A six-pole servo motor needs the sheets of its stator core.
- Stack length 72 mm. Datum: the motor's axis.
- Inside turns a magnet rotor, 74.8 mm across, with 0.31 T in the gap. The field alternates at 200 Hz at full speed.
- Outside is an aluminium housing with a 120 mm bore, shrunk on. It must still grip at 140 °C.
- A key 4 mm wide, from radius 57.7 to 61.7 at 270°, lines the stack up with the housing.
- Winding: nine coils, each spanning three slots of eighteen, one coil side per slot. A side is 30 turns of two 1.0 mm wires inside 0.5 mm of insulation. The wires are fed in from the bore.
- Slots at 0° and every 20°.
- 432,000 sheets a year.

At 200 Hz eddy currents decide the sheet: 0.5 mm M400-50A with an insulating phosphate film. The yearly number easily carries a progressive die.

The bore is 76 mm, which leaves 0.6 mm a side to the rotor. The outside is 120.2 mm, ground on the bonded stack, for 0.2 mm of interference in the housing.

The slots widen outward, so the teeth are parallel, 5.9 mm wide, and carry an even flux. One slot pitch at the bore is 13.3 mm, so a tooth sees 0.31 x 13.3/5.9 = 0.7 T, which keeps iron loss low. Behind the slots 8 mm of ring is left.

Each slot runs from radius 39 to 52 mm, about 130 mm² for 47 mm² of copper plus insulation. Its mouth is 2.5 mm wide, so the wires pass one or two at a time. Rounded corners spare the liner.

The keyway at 270° falls behind a tooth, between two slots, where the ring can best spare the metal.

CAD program (CadQuery, mm):

```python
"""Stator lamination."""

from math import cos, radians, tan
import cadquery as cq

STACK_Z, STACK_L = 42, 72
SHEET_T = 0.5  # insulated electrical steel
STATOR_R, STATOR_BORE_R = 60, 38
SHRINK_FIT = 0.2  # the housing goes on at 160 C; in the widest H7 bore it grips to 140 C, above the winding's cut-out
STATOR_KEY = dict(w=4, h=4, length=45, z=STACK_Z + STACK_L / 2, floor=57.7, roof=61.9, play=0.2, angle=270)  # DIN 6885 A
SLOTS = 18
SLOT_PITCH = 360 / SLOTS
SLOT_MOUTH, SLOT_IN, SLOT_OUT, SLOT_HALF, SLOT_CORNER, SLOT_TOE = 2.5, 39, 52, 3.9, 2, 0.8
GLUE_LINE = 0.05


def rounded(corners, height):
    """A polygon, extruded; a third number rounds that corner."""
    body = cq.Workplane("XY").polyline([corner[:2] for corner in corners]).close().extrude(height)
    for x, y, radius in (corner for corner in corners if len(corner) == 3):
        body = body.edges("|Z").edges(cq.selectors.NearestToPointSelector((x, y, height / 2))).fillet(radius)
    return body


def stator_keyway():
    """Half in the sheets and half in the extrusion's bore, lying on X."""
    floor, roof, half = STATOR_KEY["floor"] - GLUE_LINE, STATOR_KEY["roof"], (STATOR_KEY["w"] + STATOR_KEY["play"]) / 2
    return [(floor, -half, 0.2), (roof, -half, 0.5), (roof, half, 0.5), (floor, half, 0.2)]


def slot_corners(inset, start, toe):
    """A slot between parallel teeth, from start outward, with its walls moved in by inset; toe rounds the inner corners."""
    lean, end = radians(SLOT_PITCH / 2), SLOT_OUT - inset
    near, far = (SLOT_HALF + (x - SLOT_IN) * tan(lean) - inset / cos(lean) for x in (start, end))
    return [(start, -near, toe), (end, -far, SLOT_CORNER - inset), (end, far, SLOT_CORNER - inset), (start, near, toe)]


def slot_punch():
    mouth, inside = SLOT_MOUTH / 2, STATOR_BORE_R - 1
    return [(inside, -mouth, 0.3), (SLOT_IN, -mouth, 0.3), *slot_corners(0, SLOT_IN, SLOT_TOE), (SLOT_IN, mouth, 0.3), (inside, mouth, 0.3)]


sheet = cq.Workplane("XY").circle(STATOR_R + SHRINK_FIT / 2).circle(STATOR_BORE_R).extrude(SHEET_T)

punch = rounded(slot_punch(), SHEET_T)
for i in range(SLOTS):
    sheet = sheet.cut(punch.rotate((0, 0, 0), (0, 0, 1), i * SLOT_PITCH))

keyway = rounded(stator_keyway(), SHEET_T)
sheet = sheet.cut(keyway.rotate((0, 0, 0), (0, 0, 1), STATOR_KEY["angle"]))

result = sheet
```
